A drip oiler's threaded shank holds a loose check ball that shuts against gas from the engine. This part keeps the ball in the shank. Heights are from the shank's open end.

- It sits in a bore 8 mm H7, 4.2 mm deep, which then narrows to 6.8 mm.
- The ball is 6 mm across. Its upper seat is a 4.5 mm edge at 10.4 mm.
- The ball must travel 1 to 3 mm.
- Oil, a few drops a minute, must pass while the ball rests on this part.
- Engine suction of up to 1 bar pulls it outward. If it came loose, it and the ball would fall into the engine.
- It may not stand out of the shank.
- 1,500 a year.

Nothing below would catch this ring, so its fit must never be loose. It is turned from brass to 8.03 mm js7, which leaves 0.008 to 0.038 mm of interference in the H7 bore. Suction pulls with only 0.1 N/mm² × 50 mm² = 5 N. A small chamfer leads the ring in, and the bore's shoulder sets its depth.

The ring is 4.2 mm high, flush with the shank. The ball sits on the rim of its 4 mm bore, with its centre 2.2 mm above the top face, which gives 2 mm of travel to the upper seat.

A ball on a plain round rim would close the hole. A slot 2 mm wide and 1.5 mm deep, milled right across the top, lets oil run under the ball into the bore.

The part in CadQuery (millimetres):

```python
"""Ball retainer."""

import cadquery as cq

BEVEL = 0.3
RETAINER_D, RETAINER_FIT, RETAINER_H, RETAINER_BORE = 8, 0.03, 4.2, 4  # pressed into the shank's end, up to a shoulder
RETAINER_SLOT_W, RETAINER_SLOT_H = 2, 1.5  # lets the oil past the resting ball

RETAINER = [((RETAINER_D + RETAINER_FIT) / 2 - BEVEL / 2, RETAINER_H), ((RETAINER_D + RETAINER_FIT) / 2, RETAINER_H - BEVEL),
            ((RETAINER_D + RETAINER_FIT) / 2, 0)]

retainer = (
    cq.Workplane("XZ")
    .polyline([(RETAINER_BORE / 2, RETAINER_H), *RETAINER, (RETAINER_BORE / 2, 0)])
    .close()
    .revolve(360, (0, 0), (0, 1))
)
slot = cq.Workplane("XY", origin=(0, 0, RETAINER_H)).box(2 * RETAINER_D, RETAINER_SLOT_W, 2 * RETAINER_SLOT_H)

result = retainer.cut(slot)
```
